Twelve arc magnets have to be glued into a steel motor bell at an even 30 degree pitch, though neighbours of opposite polarity pull together. Design the piece that spaces them and stays in the motor.

Each magnet spans 25 degrees, is 4 mm high and 0.6 thick, and lies between radii 7.73 and 8.33. The bell's bore there has a radius of 8.35. It ends at a shoulder 0.15 wide, 0.6 above the magnets' upper ends. The stator's outer radius is 7.5, and nothing may come closer to it than the magnets do.

The magnets are pushed in from the open end, after your piece. The rotor reaches 16,000 rpm. Each rotor is balanced by adding a little epoxy, which needs a surface to hold on. Yearly need: 500,000.

A ring with twelve teeth does the spacing, and the room leaves little choice of section. The ring fills the 0.6 mm between shoulder and magnets and has the magnets' own thickness, 0.6 mm, so it comes no nearer to the stator than they do.

Each gap between magnets is 5 degrees. The teeth span 4.6, which leaves 0.4 degrees, about 0.06 mm, for the magnets to slip in. They reach 2 mm down, half a magnet's height: enough to guide it, and short enough to fill and eject at about 0.65 mm wide. Chamfers of 0.2 mm at their tips lead the magnets in.

It must not short the magnets' flux, so it is plastic. PA6 flows into such thin teeth. All of it draws one way, and a flat core forms the face that lies on the shoulder. The bell's wall carries the spin load; the ring's smooth inner face takes the balancing epoxy.

CAD program (FreeCAD, mm):

```python
"""Magnet cage. A ring that lies on the bell's shoulder, with a tooth between each two magnets."""

import FreeCAD as App
import Part
from FreeCAD import Vector

SMALL_LEAD_IN = 0.2
BELL_D = 18
BELL_WALL = 0.65
POLES = 12
MAGNET_T = 0.6
MAGNET_ARC = 25
MAGNET_GLUE = 0.02
CAGE_H, CAGE_TOOTH_L, CAGE_PLAY = 0.6, 2, 0.4  # the ring that spaces the magnets; their play in it, in degrees
MAGNET_R = BELL_D / 2 - BELL_WALL - MAGNET_GLUE

arc = 360 / POLES - MAGNET_ARC - CAGE_PLAY
profile = Part.makePolygon([
    Vector(MAGNET_R - MAGNET_T, 0, -CAGE_TOOTH_L),
    Vector(MAGNET_R - MAGNET_T, 0, 0),
    Vector(MAGNET_R, 0, 0),
    Vector(MAGNET_R, 0, -CAGE_TOOTH_L),
    Vector(MAGNET_R - MAGNET_T, 0, -CAGE_TOOTH_L),
])
tooth = Part.Face(profile).revolve(Vector(0, 0, 0), Vector(0, 0, 1), arc)
tip_edges = [
    e for e in tooth.Edges
    if isinstance(e.Curve, Part.Line) and abs(e.CenterOfMass.z + CAGE_TOOTH_L) < 1e-4
]
tooth = tooth.makeChamfer(SMALL_LEAD_IN, tip_edges)

cage = Part.makeCylinder(MAGNET_R, CAGE_H).cut(Part.makeCylinder(MAGNET_R - MAGNET_T, CAGE_H))
teeth = [
    tooth.rotated(Vector(0, 0, 0), Vector(0, 0, 1), MAGNET_ARC + CAGE_PLAY / 2 + i * 360 / POLES)
    for i in range(POLES)
]
cage = cage.multiFuse(teeth)

result = cage
Part.show(result)
```
